- Lines up and joins the front and rear shells of a robot's torso along the seam over one shoulder.
- Datum: the torso's axis; heights run along it, and the seam lies in the plane through it.
- The shells are 2.8 mm ABS. Their outside half width in that plane is 140 mm at 1,278, 116 at 1,300, 74 at 1,322, 46 at 1,345 and 39 at 1,370, where they end.
- A round collar for the arm, 57 mm across, leaves the shells sideways at 1,245.
- A neck tube 32 mm across stands on the axis from 1,348 up.
- The seam is filled and painted, so it must not step or open when the shoulder is bumped with 50 N.
- 600 a year, for left and right together.

A butt joint between two 2.8 mm edges would step and then crack through the paint. A strip behind it gives both shells a common face, and in ABS it takes the same solvent cement.

The seam lies in one plane, so the strip can be flat and cut with a router from 8 mm sheet. A laser would melt and char ABS of this thickness on the very edge that is cemented, and give off poisonous fumes. Half of that thickness lies behind each shell, which gives about 4 mm of cemented overlap on either side. The strip is 5 mm wide, measured inward from the skin, and its outer edge follows the hollow with a thin gap for cement.

Its outer edge starts about 10 mm above the arm's collar and ends some 7 mm below the neck edge, roughly 130 mm in all. At the top it still clears the neck tube by about 15 mm. Being flat and even in thickness, the same piece turned over fits the other shoulder.

The part in build123d (millimetres):

```python
"""Shoulder batten, drawn flat: x runs out from the torso's axis, y is the height along it, and the seam's plane is z = 0."""

import math
from functools import cache
from build123d import *

FRONT = -1
BOND = 0.15
TORSO_WALL = 2.8
SEAM_W, SEAM_T = 5, 8  # battens behind the seams of torso, head and arms
BUST = [(880, 126, 116, 122, 2, 2), (920, 116, 104, 101, 2, 2), (960, 106, 96, 83, 2, 2), (1000, 100, 93, 71, 2, 2), (1035, 100, 91, 66, 2.05, 2.05), (1062, 106, 93, 66, 2.2, 2.1),
        (1105, 122, 101, 81, 2.4, 2.2), (1185, 138, 113, 101, 2.6, 2.3), (1240, 143, 101, 101, 2.5, 2.3), (1278, 140, 80, 92, 2.3, 2.2), (1300, 116, 66, 83, 2.1, 2.1),
        (1322, 74, 51, 70, 2, 2), (1345, 46, 39, 55, 2, 2), (1370, 39, 35, 47, 2, 2), (1386, 43, 50, 50, 2, 2), (1400, 52, 72, 57, 2, 2), (1425, 67, 84, 70, 2, 2),
        (1470, 85, 91, 87, 2.1, 2), (1515, 91, 95, 93, 2.1, 2)]
CROWN = 85
NECK_Z = 1370
RELIEF = [((48, 1056), (66, 1060), 23, -3.5), ((66, 1060), (80, 1071), 23, -3.5), ((27, 1105), (42, 1215), 26, 3.5)]
SHOULDER_SEAM = (1250, 14, 72)


def sin(degrees):
    return math.sin(math.radians(degrees))


def cos(degrees):
    return math.cos(math.radians(degrees))


DOME = [(math.sqrt(1 - f * f), f) for f in (0.97, 0.9, 0.8, 0.65, 0.5, 0.35, 0.2, 0.1)]


def ease(t):
    t = min(max(t, 0), 1)
    return t * t * (3 - 2 * t)


def faired(rows, step):
    """Rows at even steps, on curves that pass through the given ones and never overshoot them."""
    spans = [math.hypot(b[0] - a[0], max(abs(v - u) for u, v in zip(a[1:5], b[1:5]))) for a, b in zip(rows, rows[1:])]
    rates = [[(v - u) / h for u, v in zip(a, b)] for a, b, h in zip(rows, rows[1:], spans)]
    slopes = [rates[0], *([2 * p * q / (p + q) if p * q > 0 else 0 for p, q in zip(a, b)] for a, b in zip(rates, rates[1:])), rates[-1]]
    count, out = round(sum(spans) / step), []
    for i in range(count + 1):
        s, k = i * sum(spans) / count, 0
        while k < len(spans) - 1 and s > spans[k]:
            s, k = s - spans[k], k + 1
        t, h = s / spans[k], spans[k]
        out.append([a + (b - a) * ease(t) + h * t * (1 - t) * (p * (1 - t) - q * t) for a, b, p, q in zip(rows[k], rows[k + 1], slopes[k], slopes[k + 1])])
    return out


def oval(angle, fullness):
    size = (abs(cos(angle)) ** fullness + abs(sin(angle)) ** fullness) ** (-1 / fullness)
    return cos(angle) * size, sin(angle) * size


def relief(angle, height):
    """How far the torso's scoops and ridges move its skin, at an angle from +x."""
    here, lifts = Vector(2 * abs((angle + 270) % 360 - 180), height), [0]  # 2 mm to the degree
    for (a0, h0), (a1, h1), width, lift in RELIEF:
        start, way = Vector(2 * a0, h0), Vector(2 * (a1 - a0), h1 - h0)
        along = min(max((here - start).dot(way) / way.dot(way), 0), 1)
        lifts.append(lift * ease(1 - (here - start - way * along).length / width))
    return min(lifts) + max(lifts)


def upright_rings(rows, low, high, step, count, side, lift=lambda angle, height: 0):
    """Level sections between two heights. Each starts opposite the given side."""
    rings = []
    for height, half, front, back, full_front, full_back in faired(rows, step):
        if low <= height <= high:
            rings.append([])
            for angle in (360 * k / count - 90 * side for k in range(count)):
                u, v = oval(angle, full_back if sin(angle) > 0 else full_front)
                more = lift(angle, height)
                rings[-1].append(Vector((half + more) * u, ((back if v > 0 else front) + more) * v, height))
    return rings


def hull(rings, inset):
    """A smooth solid through the rings, with its whole skin set in by inset."""
    wires, count = [], len(rings[0])
    for i, ring in enumerate(rings):
        below, above = rings[max(i - 1, 0)], rings[min(i + 1, len(rings) - 1)]
        spots = [p - (ring[(k + 1) % count] - ring[k - 1]).cross(above[k] - below[k]).normalized() * inset for k, p in enumerate(ring)]
        if i in (0, len(rings) - 1):
            middle, normal = sum(spots, Vector()) / count, (ring[count // 3] - ring[0]).cross(ring[count // 2] - ring[0]).normalized()
            spots = [p - normal * (p - middle).dot(normal) for p in spots]
        wires.append(Wire([Edge.make_spline(spots[1:], parameters=list(range(count - 1))), Edge.make_line(spots[-1], spots[1])]))
    return Solid.make_loft(wires)


@cache
def bust_rings(side):
    top = BUST[-1]
    crown = [(top[0] + CROWN * rise, *(v * f for v in top[1:4]), *top[4:]) for rise, f in DOME]
    rings = upright_rings(BUST + crown, BUST[0][0], top[0] + CROWN, 8, 48, side, relief)
    return [*rings, [Vector(p.X / 4, p.Y / 4, top[0] + CROWN) for p in rings[-1]]]


@cache
def bust_body(side, inset, low, high):
    return hull([ring for ring in bust_rings(side) if low <= ring[0].Z <= high], inset)


def fan(height, first, last, count):
    return [(Vector(0, height), Vector(1, 0).rotate(Axis.Z, first + (last - first) * k / count)) for k in range(count + 1)]


inside = bust_body(FRONT, TORSO_WALL, BUST[0][0], NECK_Z + 20)
place = Rot(X=90)
rays = fan(*SHOULDER_SEAM, 24)

def hit(start, way, z):
    ray = Axis((start.X, start.Y, z), way).located(place)
    return min(along for point, normal in inside.find_intersection_points(ray) if (along := (point - ray.position).dot(ray.direction)) > 0)

points = [start + way.normalized() * (min(hit(start, way, z) for z in (-SEAM_T / 2, 0, SEAM_T / 2)) - BOND / 2) for start, way in rays]
with BuildPart() as batten:
    with BuildSketch():
        with BuildLine():
            outer = Spline(*points)
            inner = Spline(*[p + Vector(0, 0, SEAM_W).cross(outer.tangent_at(p)) for p in points])
            for end in (0, 1):
                Line(outer @ end, inner @ end)
        make_face()
    extrude(amount=SEAM_T / 2, both=True)

result = batten.part
```
